A slack rubber track on a small indoor robot is driven by two of these per side, each mounted straight on a gear motor's shaft. Measured from the pulley's middle plane, the shaft ends 1 mm inboard; it is 5.96 mm in diameter, with a flat leaving 5.46 mm over its last 18 mm and an M3 thread in its end. The clip on the shaft begins 28 mm inboard. The track is 25 mm wide, its inner face runs at 70 mm diameter, and it has central guide teeth 4 mm wide and 3.2 mm high that must keep it on during turns. Torque reverses often: 0.12 N m lasting, slipping at up to 0.14 N m, and 0.39 N m if the wheel itself jams. A hard landing gives 60 N radially. The pulley must come off with hand tools, and 8,000 are needed a year.

At 8,000 a year the pulley is moulded in ABS. The rim is 20 mm wide with a central groove, 5.6 mm at the top, 4.4 mm at the floor and 4 mm deep, so the guide teeth run free. The groove cannot draw along the axle, so two slides form it. 

The D-shaped bore is blind. An end screw clamps its 3 mm floor to the shaft's end, which fixes the pulley axially. Only the innermost 7 mm fits closely; the rest has draft for the core. A radial screw near the hub's open end therefore bears on the shaft's flat and takes up play on reversal. It runs in a steel nut in a moulded slot, because a thread in ABS would wear with repeated removal.

Both screw holes are drilled afterwards. At 0.14 N m the bore's flat sees about 22 MPa at its edge; a jammed wheel at 0.39 N m gives about 61 MPa, which may damage it and needs a test.

The part in CadQuery (millimetres):

```python
"""Pulley."""

import math
import cadquery as cq

DRAFT, FINE_DRAFT = 1, 0.6  # on walls; on cores
LEAD_IN, ROOT_R = 0.3, 0.5
M3_CLOSE = 3.2
M3_CLEAR = 3.4
SHAFT_D = 6
FLAT_DEPTH = 0.5
WHEEL_D, WHEEL_W, RIM_T = 70, 20, 3
GROOVE_W, GROOVE_FLOOR_W, GROOVE_DEPTH = 5.6, 4.4, 4
STEP_Z, STEP_D, WEB_D = 4.6, 58, 56
HUB_D, BOSS_H, HUB_SCREW_Z = 14, 0.5, -13
WEB_T, HUB_L = 3, 17
BORE_FLOOR = 3  # the D-shaped bore is blind: the end screw clamps its floor to the end of the shaft
BORE_SEAT = 7  # the length above the floor that fits the shaft; the rest has draft
HUB_LUG_W, HUB_LUG_REACH, HUB_LUG_WALL, HUB_LUG_R = 11, 10, 3.5, 2  # holds the nut of the hub screw
NUT_SLOT_PLAY, NUT_SLOT_CORE_W = 0.2, 3.5  # the nut's slot, and the narrower core below its seat
HUB_NUT_AF, HUB_NUT_T = 5.5, 1.8  # DIN 562 M3
BOSS_Z = WEB_T / 2 + BOSS_H
HUB_NUT_X = HUB_LUG_REACH - HUB_LUG_WALL - HUB_NUT_T
SLOPE, FINE_SLOPE = math.tan(math.radians(DRAFT)), math.tan(math.radians(FINE_DRAFT))


def d_outline(diameter):
    """A circle with a flat toward +x."""
    r = diameter / 2
    x = r - FLAT_DEPTH
    y = math.sqrt(r**2 - x**2)
    return cq.Sketch().segment((x, -y), (x, y)).arc((x, y), (-r, 0), (x, -y)).assemble()


SIDES = (1, -1)


def pulley_moulding():
    rim, edge, web = WHEEL_D / 2, WHEEL_W / 2, WEB_T / 2
    lip = rim - RIM_T
    face = [(rim - GROOVE_DEPTH, GROOVE_FLOOR_W / 2), (rim, GROOVE_W / 2), (rim, edge - LEAD_IN), (rim - LEAD_IN, edge), (lip, edge),
            (lip - SLOPE * (edge - STEP_Z), STEP_Z), (STEP_D / 2, STEP_Z), (WEB_D / 2, web)]
    boss = [(HUB_D / 2 + BOSS_H, web), (HUB_D / 2, BOSS_Z), (0, BOSS_Z)]
    hub = [(0, -HUB_L), (HUB_D / 2 - SLOPE * (HUB_L - web), -HUB_L), (HUB_D / 2, -web)]
    seat_z, slot_x, slot_t = BOSS_Z - BORE_FLOOR - BORE_SEAT, HUB_NUT_X + (HUB_NUT_T - NUT_SLOT_PLAY) / 2, HUB_NUT_T + NUT_SLOT_PLAY

    section = cq.Sketch().polygon([*hub, *[(r, -z) for r, z in reversed(face)], *face, *boss, hub[0]])
    roots = [(HUB_D / 2, -web)]
    for side in SIDES:
        for r, z in ((rim - GROOVE_DEPTH, GROOVE_FLOOR_W / 2), (lip, STEP_Z), (WEB_D / 2, web)):
            roots.append((r, side * z))
    for r, z in roots:
        section = section.vertices(cq.selectors.NearestToPointSelector((r, z, 0))).fillet(ROOT_R).reset()
    pulley = cq.Workplane("XZ").placeSketch(section).revolve(360, (0, 0), (0, 1))

    lug = (
        cq.Workplane("XY", origin=(HUB_LUG_REACH / 2, 0, -web))
        .placeSketch(cq.Sketch().rect(HUB_LUG_REACH, HUB_LUG_W).vertices().fillet(HUB_LUG_R).reset())
        .extrude(web - HUB_L, taper=DRAFT)
    )
    pulley = pulley.union(lug)

    bore = cq.Workplane("XY", origin=(0, 0, seat_z))
    bore_mouth = d_outline(SHAFT_D + 2 * FINE_SLOPE * (HUB_L + seat_z))
    pulley = pulley.cut(bore.placeSketch(d_outline(SHAFT_D)).extrude(BORE_SEAT))
    pulley = pulley.cut(
        bore.placeSketch(d_outline(SHAFT_D), bore_mouth.moved(cq.Location((0, 0, -HUB_L - seat_z)))).loft()
    )

    slot_z = HUB_SCREW_Z + HUB_NUT_AF / 2
    slot_w = HUB_NUT_AF + NUT_SLOT_PLAY
    growth = 2 * FINE_SLOPE * (HUB_L + slot_z)
    slot = cq.Workplane("XY", origin=(slot_x, 0, slot_z))
    slot_mouth = cq.Sketch().rect(slot_t + growth, slot_w + growth)
    pulley = pulley.cut(
        slot.placeSketch(cq.Sketch().rect(slot_t, slot_w), slot_mouth.moved(cq.Location((0, 0, -HUB_L - slot_z)))).loft()
    )
    pulley = pulley.cut(slot.rect(slot_t, NUT_SLOT_CORE_W).extrude(-web - slot_z, taper=FINE_DRAFT))

    mouths = pulley.faces("<Z").val().innerWires()
    return pulley.newObject([e for wire in mouths for e in wire.Edges()]).chamfer(LEAD_IN)


end_screw_hole = cq.Workplane("XY", origin=(0, 0, BOSS_Z)).circle(M3_CLEAR / 2).extrude(-BORE_FLOOR)
hub_screw_hole = cq.Workplane("YZ", origin=(0, 0, HUB_SCREW_Z)).circle(M3_CLOSE / 2).extrude(HUB_LUG_REACH)

result = pulley_moulding().cut(end_screw_hole).cut(hub_screw_hole)
```
